Two of these hold up the front of the upper deck in a floor scrubber robot. Each stands on a flat bar 20 wide and carries a 3 mm sheet deck whose underside is 245 above the bar's top.

From below, an M5 screw comes up through the bar and reaches 12 past its top face. From above, an M5 screw comes down through the deck and reaches 13 below its underside. Both are on the post's axis.

The upper deck carries a full 10 L water tank. Count on 250 N along each post, up or down; sheet uprights elsewhere hold the deck against sideways loads. The air inside is damp. The two posts set the deck's height, so they must match in length. Yearly need: 3,000.

Strength hardly matters here: 250 N on the 181 mm² left round an M5 thread is 1.4 MPa. What counts is a square seat at each end, good threads and equal length.

I take 16 mm round bar in 6061-T6. On a 20 mm bar it leaves 2 mm on each side, so the whole end face bears, and there is 5.5 mm of metal round the thread. The alloy stands damp air uncoated.

The post is turned at both ends to 245, which makes the faces square to the axis and the length repeatable. Each end is drilled 19 deep and tapped M5 for 15, so screws that reach 12 and 13 clamp before they run out of thread. Both ends are alike, and the post can go in either way up. A 0.5 chamfer breaks the edges.

The part in CadQuery (millimetres):

```python
"""Long post."""

import cadquery as cq

PITCH = {3: 0.5, 4: 0.7, 5: 0.8, 6: 1, 8: 1.25, 10: 1.5}
SHEET = 3
DECK_Z = 172
DECK_TOP = DECK_Z + SHEET
HEAD_DECK_Z = 435
POST_D, TAP_DEEP, DRILL_DEEP = 16, 15, 19
RAIL = (20, 15)
RAIL_TOP = DECK_TOP + RAIL[1]

LONG_POST_L = HEAD_DECK_Z - RAIL_TOP
length = LONG_POST_L

bar = cq.Workplane("XY").circle(POST_D / 2).extrude(length).edges("%CIRCLE").chamfer(0.5)
for end in (">Z", "<Z"):
    bar = bar.faces(end).workplane().cboreHole(5 - PITCH[5], 5, TAP_DEEP, DRILL_DEEP)

result = bar
```
